- Closes the rear of an oil-filled underwater motor pod and carries its inside. Datum: the seam with the shell, z toward the nose.
- Shell: 58 outside; bore 54 for 6.3 deep, then M52 x 1 from z 7.3 to 15. The joint must seal.
- Motor support: rests at z 14 with a 39.97 pilot, three M2.5 screws on a 45 circle, one of them a quarter turn from the cable, and a 2 mm dowel 60° on from that one. It pushes rearward with about 370 N.
- Tail cap: M48 x 0.75, seam at z -24.5, 52 across there; its end stops at z -20 and clamps a membrane.
- The membrane moves in a 39 bore and mustn't pass z -16.2, because wires lie beyond.
- Cable fitting: radial at z -12, M14 x 1, 21.5 head seated 26.5 from the axis on a 16 x 1.5 O-ring. Wired plugs pass through its thread.
- Oil must be filled under vacuum and shut in, at 0.4 bar over the sea.
- Sea water to 300 m; 400 a year.

The outside lives in the sea and three fine threads meet in one piece, so I turn it from 316 bar in two chuckings, then mill the ports.

The spigot is 53.94 in the shell's 54 bore. Its groove is 50.8 across, which leaves 1.6 mm for a 2 mm O-ring cord, a squeeze of 20%. The thread lies inboard of the ring, in oil.

A ledge 1 mm thick with a 30 mm opening stops the membrane at z -16.2. The cable port cuts a notch in it, and the rest still stops the membrane.

The cable's seat is a 22 mm spot face with a groove 1.2 deep for the 1.5 cord. Only about 1.1 mm of steel is left between that groove and the tail cap's thread relief. That is acceptable because oil and sea are nearly at the same pressure.

Two M4 ports lie opposite each other at z -3.5, one to fill and one to vent. Each narrows to a 1.5 mm way behind a drilled cone, where a set screw presses a rubber ball.

The model, in build123d:

```python
"""End cover."""

from math import cos, radians, sin, sqrt, tan
from build123d import *

EDGE, SEAM_CHAMFER = 0.3, 0.2  # broken edges
LEAD = 0.5  # lead-ins
RELIEF, THREAD_LEAD = 1.5, 0.7  # width of the M52 thread's relief, and the chamfer at its start
JIG_POINT = 118  # of the drills that make the small holes in the stainless pieces
POD_D = 58
SHELL_L = 72.5
COVER_THREAD = 52
COVER_L, TAIL_R, TAIL_ARC_L = 24.5, 14, 13.5
SPIGOT_D, SPIGOT_L, SPIGOT_LAND = 53.94, 14, 5.8
GROOVE_D = 50.8
GROOVE_AT = 1.5
GROOVE_W = 2.65
COVER_BORE, SEAT_DEPTH, STOP_BORE, STOP_T = 40, 4.5, 30, 1  # the membrane stops on a ledge, short of the leads
BOSS_AT, SPOT_FACE, SPOT_D = 12, 26.5, 22
BOSS_PILOT_D = 14.2
BOSS_PILOT_L = 2
BOSS_RING_BORE = 16
GLAND_W = 2
GLAND_DEPTH = 1.2
PORT_AT, PLUG_SUNK = 3.5, 0.45
PORT_WAY, PLUG_L, TAP_LEAD, BALL_D, BALL_SQUEEZE = 1.5, 4, 1, 3.2, 0.4  # the plug stops where the full thread ends, and there presses a rubber ball onto the way
CAP_L, CAP_GAP = 5, 0.1
CAP_THREAD = 48
CAP_RELIEF = 1.1
CAP_BORE = 39
CAP_FLOOR = 1.5
MEMBRANE_T = 0.8
GUARD_H = 3
STROKE, RESERVE = 8, 4.2
BOSS_THREAD = 14
SUPPORT_CLOCK = 90  # turns sockets and motor leads away from the cable entry
FLANGE_SCREWS = 3
FLANGE_PCD = 45
FLANGE_HOLE_L = 6.5
DOWEL_D = 2
DOWEL_IN = 4
DOWEL_ANGLE = 60
CAP_SCREW = {2: (3.8, 2, 1.5, 2.2, 1.6), 2.5: (4.5, 2.5, 2, 2.9, 2.05), 3: (5.5, 3, 2.5, 3.4, 2.5), 4: (7, 4, 3, 4.5, 3.3)}
COLLAR_AT = -12.5
SEAM = COLLAR_AT - SHELL_L
TAIL_SEAM = SEAM - COVER_L
MEMBRANE_AT = TAIL_SEAM + SEAT_DEPTH
CAP_FLOOR_AT = TAIL_SEAM - CAP_L + CAP_FLOOR
GUARD_AT = CAP_FLOOR_AT + GUARD_H + STROKE - RESERVE
STOP_AT = GUARD_AT + MEMBRANE_T + RESERVE
TAIL_SEAM_D, CAP_D, TAIL_FACE_D = (POD_D - 2 * TAIL_R + 2 * sqrt(TAIL_R**2 - (TAIL_ARC_L - run)**2) for run in (CAP_L, CAP_L - CAP_GAP, 0))
COVER_STRAIGHT = COVER_L + CAP_L - TAIL_ARC_L
PORT_THREAD_L, BALL_AT = PLUG_SUNK + PLUG_L + TAP_LEAD, PLUG_SUNK + PLUG_L - BALL_SQUEEZE + BALL_D / 2
UP = (Align.CENTER, Align.CENTER, Align.MIN)
DOWN = (Align.CENTER, Align.CENTER, Align.MAX)


def half_section(*corners):
    """Sketch for a revolve about z. A corner is (diameter, z), (diameter, z, "chamfer", size) or (diameter, z, "round", radius); a number between two corners is the radius of an arc."""
    with BuildSketch(Plane.XZ) as sketch:
        with BuildLine():
            last, radius = corners[0], None
            for corner in (*corners[1:], corners[0]):
                if not isinstance(corner, tuple):
                    radius = corner
                    continue
                ends = (last[0] / 2, last[1]), (corner[0] / 2, corner[1])
                RadiusArc(*ends, radius) if radius else Line(*ends)
                last, radius = corner, None
        make_face()
        for d, z, kind, size in (c for c in corners if isinstance(c, tuple) and len(c) == 4):
            vertex = sketch.vertices().sort_by_distance((d / 2, z, 0))[0]
            chamfer(vertex, size) if kind == "chamfer" else fillet(vertex, size)
    return sketch.sketch


def drill_point(d, angle):
    return d / 2 / tan(radians(angle / 2))


def blind_hole(d, depth, drill, angle=140):
    """Down from z = 0; it ends in the drill's point."""
    with BuildPart() as hole:
        revolve(half_section((0, 0), (d, 0), (d, -depth), *([(drill, -depth)] if drill < d else []), (0, -depth - drill_point(drill, angle))), Axis.Z)
    return hole.part


def around(pcd, count, start=0):
    return [(pcd / 2 * cos(radians(a)), pcd / 2 * sin(radians(a))) for a in (start + k * 360 / count for k in range(count))]


FLANGE_HOLES, COVER_HOLES = (around(FLANGE_PCD, FLANGE_SCREWS, clock) for clock in (0, SUPPORT_CLOCK))
DOWEL_XY, COVER_DOWEL_XY = (around(FLANGE_PCD, 1, DOWEL_ANGLE + clock)[0] for clock in (0, SUPPORT_CLOCK))
PORT_L = BALL_AT + BALL_D / 2 / sin(radians(JIG_POINT / 2)) - drill_point(CAP_SCREW[4][4], JIG_POINT)  # the ball sits in the drill's cone

seat, stop, neck = MEMBRANE_AT - SEAM, STOP_AT - SEAM, COVER_THREAD - 1.6
with BuildPart() as cover:
    revolve(half_section(
        (TAIL_SEAM_D, -COVER_L, "chamfer", SEAM_CHAMFER), -TAIL_R, (POD_D, -COVER_STRAIGHT), (POD_D, 0, "chamfer", SEAM_CHAMFER),
        (SPIGOT_D, 0), (SPIGOT_D, GROOVE_AT), (GROOVE_D, GROOVE_AT), (GROOVE_D, GROOVE_AT + GROOVE_W), (SPIGOT_D, GROOVE_AT + GROOVE_W), (SPIGOT_D, SPIGOT_LAND, "chamfer", LEAD),
        (neck, SPIGOT_LAND), (neck, SPIGOT_LAND + RELIEF), (COVER_THREAD, SPIGOT_LAND + RELIEF), (COVER_THREAD, SPIGOT_L, "chamfer", THREAD_LEAD),
        (COVER_BORE, SPIGOT_L, "chamfer", EDGE), (COVER_BORE, stop + STOP_T), (STOP_BORE, stop + STOP_T, "chamfer", EDGE), (STOP_BORE, stop, "chamfer", EDGE),
        (CAP_BORE, stop), (CAP_BORE, seat, "chamfer", EDGE),
        (CAP_THREAD + 0.3, seat), (CAP_THREAD + 0.3, seat - CAP_RELIEF), (CAP_THREAD, seat - CAP_RELIEF), (CAP_THREAD, -COVER_L)), Axis.Z)
    with Locations(*[(x, y, SPIGOT_L) for x, y in COVER_HOLES]):
        add(blind_hole(2.5, FLANGE_HOLE_L, CAP_SCREW[2.5][4], JIG_POINT), mode=Mode.SUBTRACT)
    with Locations((*COVER_DOWEL_XY, SPIGOT_L)):
        add(blind_hole(DOWEL_D, DOWEL_IN + 0.5, DOWEL_D, JIG_POINT), mode=Mode.SUBTRACT)
    # cable port: spot face, O-ring groove and M14 x 1, through which the plugs pass on their leads
    with Locations(Location((SPOT_FACE, 0, -BOSS_AT), (0, 90, 0))):
        Cylinder(SPOT_D / 2, 5, align=UP, mode=Mode.SUBTRACT)
        Cylinder(BOSS_RING_BORE / 2 + GLAND_W, GLAND_DEPTH, align=DOWN, mode=Mode.SUBTRACT)
        Cylinder(BOSS_RING_BORE / 2, GLAND_DEPTH, align=DOWN)
        Cylinder(BOSS_PILOT_D / 2, BOSS_PILOT_L, align=DOWN, mode=Mode.SUBTRACT)
        Cylinder(BOSS_THREAD / 2, SPOT_FACE, align=DOWN, mode=Mode.SUBTRACT)
    # oil fill and vent ports, M4
    with Locations(*[Location((0, side * POD_D / 2, -PORT_AT), (-90 * side, 0, 0)) for side in (-1, 1)]):
        Cylinder(2, PORT_THREAD_L, align=DOWN, mode=Mode.SUBTRACT)
        add(blind_hole(CAP_SCREW[4][4], PORT_L, CAP_SCREW[4][4], JIG_POINT), mode=Mode.SUBTRACT)
        Cylinder(PORT_WAY / 2, 12, align=DOWN, mode=Mode.SUBTRACT)

result = cover.part
```
